Design the plate that holds a small servo motor in the robot's fork and lets its belt be tensioned. There is one in each cheek, so 1,000 a year.

Datum is the motor's axis at its flange face. The motor has a 40 mm square flange with its corners trimmed to Ø54, a Ø30 spigot 2 high, and two M4 clearance holes opposite each other on a 46 mm circle, on the diagonal; screws come from the motor's side. It goes in through a long window in the cheek, whose lower edge is 21 below the axis. At one of the two motors the window ends 22 from the axis, toward the belt's other pulley, with corners of 5.5 radius. The only flat to fix to is the ledge under the window, from 21 to 32 below the axis, level with the flange face. The pulley, 24 across at most, starts 5.5 outside that face, and the belt on it 7 outside.

The belt runs roughly along the ledge and pulls with up to 84 N, about 10 outside the flange. A belt needs some 2 mm of adjustment in all. Dry, closed room.

The pulley stands over the plate's 30.2 mm hole, so it is the belt, 7 mm outside the flange face, that limits the thickness. 5 mm steel clears it by 2 mm, and I go no thinner: the motor hangs from one edge of the plate, and the M4 threads for its screws need the depth. S235 is laser cut, tapped and zinc plated.

The plate is 42 wide and reaches from 20 above the axis to 31 below. A 30.2 mm hole centres the spigot. Two M4 threads on the 46 mm circle take the motor's screws.

Two slots lie on the ledge, 26.5 below the axis and ±11 sideways. They are 4.5 wide and 7.5 long, so the plate slides 1.75 mm either way along the belt, 3.5 mm in all. Where the window ends 22 mm from the axis, its rounded corner stops the motor's flange after 1.3 mm toward the other pulley. That leaves 3 mm there, and the belt needs 2. The belt is tensioned by pushing the motor and tightening two M4 screws.

Having only one edge to hold is the weak side of this mounting. It is acceptable because the pull lies along the ledge and is under 100 N.

The part in CadQuery (millimetres):

```python
"""Motor plate."""

import cadquery as cq

SPIGOT = 30  # 40 servo flange
BOLT_COUNT, BOLT_SIZE, BOLT_PCD, BOLT_FIRST = 2, 4, 46, 45  # a bolt circle
PLATE_SCREWS = [(-11, -26.5), (11, -26.5)]
PLATE_T = 5

result = (
    cq.Workplane("XY")
    .center(0, -5.5)
    .rect(42, 51)
    .extrude(PLATE_T)
    .edges("|Z")
    .fillet(5)
    .faces(">Z")
    .workplane(origin=(0, 0, 0))
    .hole(SPIGOT + 0.2)
    .faces(">Z")
    .workplane(origin=(0, 0, 0))
    .polarArray(BOLT_PCD / 2, BOLT_FIRST, 360, BOLT_COUNT)
    .hole(BOLT_SIZE)
    # its slots tension the belt
    .faces(">Z")
    .workplane(origin=(0, 0, 0))
    .pushPoints(PLATE_SCREWS)
    .slot2D(3 + 4.5, 4.5)
    .cutThruAll()
)
```
